Flat top of a benchtop coater; it carries a hanging bowl (1.5 kg with liner) and a hinged lid (2.1 kg). Datum: bowl axis; z = 0 on the supporting rails; mm.
- Rails under all four edges, M4 nuts at (±160,±137). The lid's corners pass over those screws; lid underside at z 5.
- Machine outline: x ±190, back at y 161 with corners of 8. In front, a rubber strip ends at y −160.4 and needs pressing by about 0.6.
- Bowl: 249.6 across; six M4 studs on 265, the first on +x. Serrated washers on them, 8 across, bear on the plate's underside and earth it to the bowl: there is 230 V in the machine.
- Hinge blocks: M4 at (±66,137.5), (±98,137.5).
- Lid magnets above (±100,−137) need partners, 12 x 3, within about 1 of the lid.
- Lid switch, M8x1, at (155,−32).
- Lock housing below: its collar, 18 x 17 with corners of 6, rises through at (155,−2.5); M3 at (155,13), (155,−18).
- Solvent spills; hands pass over the outer edges.
- Yearly need: 150.

Rails and lid leave 5 mm of height. A plate of 4 keeps 1 free under the lid, and brings recessed magnets to within 1 of theirs. I use 6061: at this thickness it is flat enough to seal on, and it takes threads and countersinks.

The blank is laser-cut oversize; the mill then cuts edges and holes, since bowl, hinges and lock all refer to one another through this plate. The bore is 252, which leaves 1.2 round the bowl. The magnets' seats are 12.2 across and 3 deep, and leave a closed floor of 1, so no spill gets through.

The screws for rails and lock lie close under the lid, and are countersunk: four M4 and two M3. The collar's hole is 0.3 larger all round. The upper edges are rounded by 3 at sides and back. The front edge stays square at y −161, to press on the strip over its whole height. Powder coating covers all but three places, which are masked: the thread; the magnets' seats, where up to 0.1 a side would use up the play of 0.2; and, on the underside, a ring of 10 across round each of the six stud holes, since the serrated washers need bare metal to earth the plate.

The model, in CadQuery:

```python
"""Top plate."""

import math
import cadquery as cq


def sin(degrees):
    return math.sin(math.radians(degrees))


def cos(degrees):
    return math.cos(math.radians(degrees))


def grid(pitch_x, pitch_y, at=(0, 0)):
    """The four corners of a rectangle."""
    return [(at[0] + i * pitch_x / 2, at[1] + j * pitch_y / 2) for i in (1, -1) for j in (-1, 1)]


def both_sides(points):
    """Places on the right, then their mirror images."""
    return [(side * x, y) for side in (1, -1) for x, y in points]


def circle(diameter, count, start=0, at=(0, 0)):
    """Even places on a pitch circle."""
    return [(at[0] + diameter / 2 * cos(start + 360 * k / count), at[1] + diameter / 2 * sin(start + 360 * k / count)) for k in range(count)]


CLEAR = {2.5: 2.9, 3: 3.4, 4: 4.5, 5: 5.5, 6: 6.6, 8: 9.0}
SINK = {3: 6.72, 4: 8.96}
PANEL_PLAY = 0.3
WIDTH, BACK_Y = 380, 161
CORNER_R = 8
TOP_T = 4
TOP_FRONT_Y = -161
TOP_EDGE_R = 3
TOP_SCREW = (160, 137)  # under the lid's corners
TOP_SCREWS = grid(2 * TOP_SCREW[0], 2 * TOP_SCREW[1])
LID_SWITCH, SWITCH_THREAD = (155, -32), (8, 1)
CATCHES, CATCH_MAGNET = [(100, -137), (-100, -137)], (12, 3)  # pairs, each of about 14 N, that draw the lid down on its gasket
CATCH_SEAT = (CATCH_MAGNET[0] + 0.2, CATCH_MAGNET[1])
HINGE_X = 72
HINGE_Y = 149.5
BLOCK_HOLES = [(-6, -12), (26, -12)]
HINGE_SCREWS = both_sides([(HINGE_X + x, HINGE_Y + y) for x, y in BLOCK_HOLES])
LOCK_AT = (155, 0)
STRIKER_SLOT = (15, 14)
STRIKER_SLOT_Y = -2.5
STRIKER_SLOT_R = 4.5
KERB_W = 1.5
LOCK_SCREWS = circle(31, 2, 90, (LOCK_AT[0], LOCK_AT[1] + STRIKER_SLOT_Y))
MOUTH_R = 124
BOWL_STUDS, TOP_BORE = circle(265, 6), 2 * (MOUTH_R + 2)

# The hole for the lock housing's collar, with play all round
kerb_over = KERB_W + PANEL_PLAY
kerb_hole = (
    cq.Workplane("XY", origin=(LOCK_AT[0], LOCK_AT[1] + STRIKER_SLOT_Y, 0))
    .rect(STRIKER_SLOT[0] + 2 * kerb_over, STRIKER_SLOT[1] + 2 * kerb_over)
    .extrude(TOP_T)
    .edges("|Z")
    .fillet(STRIKER_SLOT_R + kerb_over)
)

# The front edge stays sharp
plate = (
    cq.Workplane("XY")
    .box(WIDTH, BACK_Y - TOP_FRONT_Y, TOP_T, centered=(True, True, False))
    .edges("|Z and >Y")
    .fillet(CORNER_R)
    .faces(">Z")
    .edges("not <Y")
    .fillet(TOP_EDGE_R)
    .cut(kerb_hole)
)

result = (
    plate.faces(">Z")
    .workplane(origin=(0, 0, 0))
    .hole(TOP_BORE)
    .pushPoints(BOWL_STUDS + HINGE_SCREWS)
    .hole(CLEAR[4])
    .pushPoints([LID_SWITCH])
    .hole(SWITCH_THREAD[0])
    .pushPoints(CATCHES)
    .circle(CATCH_SEAT[0] / 2)
    .cutBlind(-CATCH_SEAT[1])
    .pushPoints(TOP_SCREWS)
    .cskHole(CLEAR[4], SINK[4], 90)
    .pushPoints(LOCK_SCREWS)
    .cskHole(CLEAR[3], SINK[3], 90)
)
```
